This piece joins a prosthetic shin frame to the 30 mm tube below and measures the load between them. The datum is the frame's foot face. Above it the frame has a bore, 30 mm across, 31 mm at its chamfered mouth, and 10.3 mm deep, with four M5 threads in its roof at 4.5 mm fore and aft and 7.7 mm to each side, and an 8 mm hole for the lead 5 mm ahead of its middle; two M5 set screws come in from the sides, 7 mm up. The tube's end stops 19 mm below the face, and a clamp band 15 mm high, 34 mm inside, must grip it. Strain gauges 8 mm wide need a dry inner wall, with their lead leaving upward. The proof load is 2,490 N with 217 N m at the face. Sweat and rain; 200 a year.

All but the holes, flats and slit is round about one axis, so I turn it from 7075 bar, and mill and drill the rest. Bare, it would pit in sweat, so I have it anodised, about 10 µm thick, with the gauges' wall masked, before they are glued in. The sizes below are over the coat, so the fits keep their play. A 10 mm spigot centres it in the frame, but the shoulder, 35 mm across, carries the moment. Four M5 screws of class 12.9, put in from below through a 16 mm roof, draw it tight with 32 kN. With the load's 2.5 kN it stays shut to 34.5 kN × 7.8 mm = 269 N m. Two flats on the spigot let the set screws square it.

At the gauges the wall is 3.5 mm, 35 over 28 mm: 221 N m / 2,485 mm³ = 89 MPa at the outer face. The gauges sit inside, where it is 89 × 28 / 35 = 71 MPa. That is about 990 microstrain, a clear signal at safe stress.

Below, the tube has a 30 mm deep socket. Its last 15 mm are a 34 mm sleeve, slit 2 mm wide so that the band can close it. An 8 mm hole in the roof passes the lead.

The metal alone wouldn't keep the gauges dry: the slit ends only 4 mm below the tube's end, the tube's fit there is 0.04 mm loose, and an M3 port opens through the wall beside the gauges. So once the four screws are tight, and before the tube goes in, the gauges, their solder joints and all the bare wall round them are covered with neutral-cure silicone, the lead's hole is filled with it, and the port is shut with an M3 × 3 set screw in sealant.

The part in FreeCAD (millimetres):

```python
"""Load module, anodised but for the gauges' wall; sizes are over the coat."""

import math
import FreeCAD as App
import Part
from FreeCAD import Vector

TUBE_AHEAD = 5  # of the knee axis
KNEE_DOME = (10, 0, 14.5)  # the alignment dome above the knee, from the knee axis; the lead's hole lies under it
TUBE_D = 30
MODULE_SPIGOT, MODULE_NECK, MODULE_STEP, MODULE_D = 10, 35, -15, 38  # from the frame's foot
MODULE_SEAM = (37.2, -16.6, -15.7)
MODULE_ROOF = -6
MODULE_FLAT = (14.2, 3)
MODULE_SCREWS = [(x, y) for x in (-4.5, 4.5) for y in (-7.7, 7.7)]
TUBE_STOP, CLAMP_AT, CLAMP_HIGH, SLEEVE_D = -19, -34, 15, 34
GAUGE_BORE, PORT_Z, SLIT, SLIT_TOP = 28, -11.5, 2, -24
LEAD_BORE, LEAD_BORE_X = 8, KNEE_DOME[0] - TUBE_AHEAD  # for the gauges' plug; the hole lies 5 ahead of the middle, under the frame's


def groove(r, d, z0, z1):
    """The corners of a groove of diameter d in a round of radius r."""
    return [(r, z0), (d / 2, z0), (d / 2, z1), (r, z1)]


def between(x, y, z):
    return Part.makeBox(x[1] - x[0], y[1] - y[0], z[1] - z[0], Vector(x[0], y[0], z[0]))


DOWN = Vector(0, 0, -1)
LEFT = Vector(0, 1, 0)

MODULE_END, MODULE_PLUG_R, ROOF_R = CLAMP_AT - CLAMP_HIGH, TUBE_D / 2 - 0.02, 0.8
LOAD_MODULE = [(0, MODULE_ROOF), (0, MODULE_SPIGOT), (MODULE_PLUG_R - 0.6, MODULE_SPIGOT), (MODULE_PLUG_R, MODULE_SPIGOT - 1), (MODULE_PLUG_R, 0), (MODULE_NECK / 2, 0), (MODULE_NECK / 2, MODULE_STEP + 1.5), (MODULE_D / 2, MODULE_STEP),
               *groove(MODULE_D / 2, *MODULE_SEAM)[::-1],
               (MODULE_D / 2, CLAMP_AT + 0.8), (MODULE_D / 2 - 0.8, CLAMP_AT), (SLEEVE_D / 2, CLAMP_AT), (SLEEVE_D / 2, MODULE_END + 0.5), (SLEEVE_D / 2 - 0.5, MODULE_END), (TUBE_D / 2 + 0.5, MODULE_END),
               (TUBE_D / 2 + 0.02, MODULE_END + 0.5), (TUBE_D / 2 + 0.02, TUBE_STOP), (GAUGE_BORE / 2, TUBE_STOP), (GAUGE_BORE / 2, MODULE_ROOF - ROOF_R)]

# The turned body, with the roof's corner rounded
points = [Vector(r, 0, z) for r, z in LOAD_MODULE]
roof_edge = Vector(GAUGE_BORE / 2 - ROOF_R, 0, MODULE_ROOF)
roof_middle = roof_edge + Vector(ROOF_R * math.sqrt(0.5), 0, ROOF_R * (math.sqrt(0.5) - 1))
edges = Part.makePolygon(points).Edges
edges.append(Part.Arc(points[-1], roof_middle, roof_edge).toShape())
edges.append(Part.makeLine(roof_edge, points[0]))
piece = Part.Face(Part.Wire(edges)).revolve(Vector(0, 0, 0), Vector(0, 0, 1), 360)

# The clamp's slit, round at its top and open below
slit_corners = [Vector(0, SLIT / 2, SLIT_TOP), Vector(0, SLIT / 2, MODULE_END - 1),
                Vector(0, -SLIT / 2, MODULE_END - 1), Vector(0, -SLIT / 2, SLIT_TOP)]
slit_edges = Part.makePolygon(slit_corners).Edges
slit_edges.append(Part.Arc(slit_corners[-1], Vector(0, 0, SLIT_TOP + SLIT / 2), slit_corners[0]).toShape())
slit = Part.Face(Part.Wire(slit_edges)).extrude(Vector(-MODULE_D, 0, 0))
piece = piece.cut(slit).removeSplitter()

# The spigot's two flats
for y in ((MODULE_FLAT[0], TUBE_D), (-TUBE_D, -MODULE_FLAT[0])):
    piece = piece.cut(between((-TUBE_D, TUBE_D), y, (MODULE_FLAT[1], MODULE_SPIGOT + 1)))
piece = piece.removeSplitter()

# The holes run through into the gauges' bore
MODULE_HOLES = [Part.makeCylinder(d / 2, MODULE_SPIGOT - MODULE_ROOF + 1.5, Vector(x, y, MODULE_SPIGOT + 1), DOWN)
                for d, places in ((5.3, MODULE_SCREWS), (LEAD_BORE, [(LEAD_BORE_X, 0)])) for x, y in places]
MODULE_PORT = Part.makeCylinder(3 / 2, 4.8 + 1, Vector(0, -MODULE_NECK / 2 - 1, PORT_Z), LEFT)  # shut with an M3 x 3 set screw in sealant
for hole in [*MODULE_HOLES, MODULE_PORT]:
    piece = piece.cut(hole)

result = piece.removeSplitter()
Part.show(result)
```
